In a wafer polishing head, air presses the wafer on the pad through a flexible floor. This part is that floor, with its seals to the head.

Heights are above the pad.
- Wafer: 200 by 0.725 mm, in a 201 mm pocket whose wall ends at 10 mm.
- Two separate air zones, each from 38 kPa of vacuum to 34 kPa; the outer one 10 to 15 mm wide.
- Centre zone: a support plate, 175.4 mm across, from 3 mm up. Its rim's top is at 8 mm, under a clamp at 9 mm, which steps up to 10.3 mm outside 164 mm diameter. A bead groove, 3.6 mm wide with its floor at 6.6 mm, lies on 158 mm diameter.
- Edge zone: a fixed ring, 180 mm inside and 195 mm outside, hangs down to 6.3 mm.
- Outer rim: a bead seat on 222 mm diameter, from 14.4 to 16.8 mm, reached through a 214 mm bore and a 1.6 mm gap.
- The floor must lift 3.5 mm with the wafer: 1 mm up to the support plate, then 2.5 mm together with the plate and its clamp.
- Slurry of pH 3 to 11, rinse water, 60 °C.
- 400 pieces a year.

A floor that presses evenly has to be soft and of one thickness. I use EPDM, which stands water and both ends of the pH range, with 1.2 mm for the floor and all walls. The floor is 200 mm across, like the wafer.

A partition on 177.2 mm mean diameter parts the zones and makes the outer one 11.4 mm wide. It stands 0.3 mm outside the support plate, then turns inward over the plate's rim. The outer wall rises past the pocket, crosses its top with 0.6 mm to spare, rises again and turns outward. These bends let the floor lift 3.5 mm by flexing more than stretching.

Both edges end in 3 mm beads. In seats 2.4 mm high they are squeezed 20%.

The piece is compression moulded. The partition's lip is an undercut, so it is moulded over a loose core and peeled off. For fitting, its 155 mm opening stretches over the 175.4 mm plate, or 13%, which the rubber takes easily.

The model, in build123d:

```python
"""Wafer membrane. Z = 0 is the upper face of its floor, 2 mm above the pad."""

from build123d import *

WEB_T, WEB_GAP = 1.2, 1  # EPDM walls, free and in the plate's clamps
BEAD_D = 3
BEAD_DEPTH = 2.4
BEAD_Z = BEAD_DEPTH - BEAD_D / 2
WEAR_T = 4.8
GLUE = 0.2
BACKING_T = 11
MEMBRANE_Z = 0.8
PLATE_T = 6
RING_WEAR = 1  # the ring round the wafer may wear this much, so the plate hangs this far clear of the floor
BACKING_Z = WEAR_T + GLUE
EDGE_Z = BACKING_Z + BACKING_T
MEMBRANE_BACK_Z = MEMBRANE_Z + WEB_T
PLATE_Z = MEMBRANE_BACK_Z + RING_WEAR
LOWER_Z = PLATE_Z + PLATE_T
WAFER_R = 100
PLATE_R = 88
PLATE_BEAD_R = 79
MEMBRANE_BEAD_R = 111
FLAP_GAP = 1.6  # the membrane's rim is held by its bead, and its flap is free to flex
STEP_Z = 10
FLAP_R = 107


def bent_line(corners, close=False):
    """A line through (r, z) corners; a third number is that corner's radius."""
    radii = [c[2] if len(c) > 2 else 0 for c in corners]
    return FilletPolyline(*[c[:2] for c in corners], radius=radii if close else radii[1:-1], close=close)


def wall(line, thickness):
    """The section of a rubber wall about its middle line."""
    with BuildSketch() as section:
        with BuildLine():
            bent_line(line)
            offset(amount=thickness / 2)
        make_face()
    return section.sketch


def moulded(walls, beads, bead_d=BEAD_D):
    with BuildSketch(Plane.XZ) as section:
        add(walls)
        for bead in beads:
            with Locations(bead):
                Circle(bead_d / 2)
    revolve(section.sketch, Axis.Z)


FLAP_H, RIM_H, PARTITION_H = STEP_Z + WEB_T - MEMBRANE_BACK_Z, EDGE_Z - MEMBRANE_BACK_Z, LOWER_Z - MEMBRANE_BACK_Z
MEMBRANE = [(WAFER_R - WEB_T / 2, -WEB_T / 2), (WAFER_R - WEB_T / 2, FLAP_H, 1.5), (FLAP_R - 1, FLAP_H, 1.5),
            (FLAP_R - 1, RIM_H - FLAP_GAP / 2, 1.5), (MEMBRANE_BEAD_R, RIM_H - FLAP_GAP / 2)]
PARTITION = [(PLATE_R + WEB_T / 2, -WEB_T / 4), (PLATE_R + WEB_T / 2, PARTITION_H - WEB_GAP / 2, 1.5), (PLATE_BEAD_R, PARTITION_H - WEB_GAP / 2)]
MEMBRANE_BEADS = [(PLATE_BEAD_R, PARTITION_H - BEAD_Z), (MEMBRANE_BEAD_R, RIM_H - FLAP_GAP + BEAD_Z)]

# Floor of the wafer pocket 200: presses the wafer in two zones
with BuildPart() as membrane:
    with BuildSketch(mode=Mode.PRIVATE) as walls:
        Rectangle(WAFER_R - WEB_T / 2, WEB_T, align=(Align.MIN, Align.MAX))
        add([wall(MEMBRANE, WEB_T), wall(PARTITION, WEB_T)])
        fillet([v for v in walls.vertices() if abs(v.Y) < 0.01 and v.X > 1], 0.5)
    moulded(walls.sketch, MEMBRANE_BEADS)

result = membrane.part
```
